Two conduits pass a robot's turning column on their way to its arm. They have to be held well out to the side, clear of a cylinder. This part holds their clamp.

- Column: a level machined pad with two M8 threads, 40 mm apart. Datum: the middle between them. The pad ends 27 mm outboard of it.
- Clamp: stands on top, its middle 175 mm outboard. Two M8 screws, 26 mm apart and parallel to the first pair, pass through it and need nuts underneath. It reaches 70 mm either way along the outboard direction.
- Load: allow 200 N for the conduits' weight and pull.
- 3,000 a year, for dusty halls.

Pad and clamp seat are both level and face upward, so a flat plate joins them and nothing needs bending. I cut it by laser from S235, 80 × 280 × 8 mm, with 12 mm corners, and paint it.

The free length from the pad's edge to the clamp is 148 mm. With 200 N the plate sees 30 N m, or 35 MPa, and sags 0.3 mm, so the clamp stands steady without a rib.

The 80 mm width leaves 20 mm from each pad screw to the edge. The plate starts 24 mm inboard of those screws and ends 11 mm past the clamp. All four holes are 9 mm, for M8. The clamp's holes are plain, as its screws go into nuts below, where the space is open.

The part in FreeCAD (millimetres):

```python
"""Outrigger. The origin lies on the column's turning axis, and outboard is -Y. The middle between the pad's two threads is at (30, -185, 432), on the plate's underside."""

import FreeCAD as App
import Part
from FreeCAD import Vector

CLEARANCE = {3: 3.4, 4: 4.5, 5: 5.5, 6: 6.6, 8: 9, 10: 11, 12: 13.5, 16: 17.5, 20: 22, 24: 26}
OUTRIGGER_PLATE = 8
CLAMP_SCREWS = 13  # either side of a conduit clamp's middle
SIDE_PAD = (30, -185, 432)
OUTRIGGER_Y = -360
OUTRIGGER = {
    "foot": [(10, SIDE_PAD[1]), (50, SIDE_PAD[1])],
    "clamp screws": [(SIDE_PAD[0] + CLAMP_SCREWS, OUTRIGGER_Y), (SIDE_PAD[0] - CLAMP_SCREWS, OUTRIGGER_Y)],
}

x, y, z = SIDE_PAD
length, width, radius = 80, 280, 12

plate = Part.makeBox(length, width, OUTRIGGER_PLATE, Vector(x - length / 2, y - 116 - width / 2, z))
corners = [e for e in plate.Edges if e.BoundBox.ZLength > OUTRIGGER_PLATE / 2]
plate = plate.makeFillet(radius, corners)

holes = [
    Part.makeCylinder(CLEARANCE[8] / 2, OUTRIGGER_PLATE + 2, Vector(u, v, z - 1))
    for places in OUTRIGGER.values()
    for u, v in places
]

result = plate.cut(holes)
Part.show(result)
```
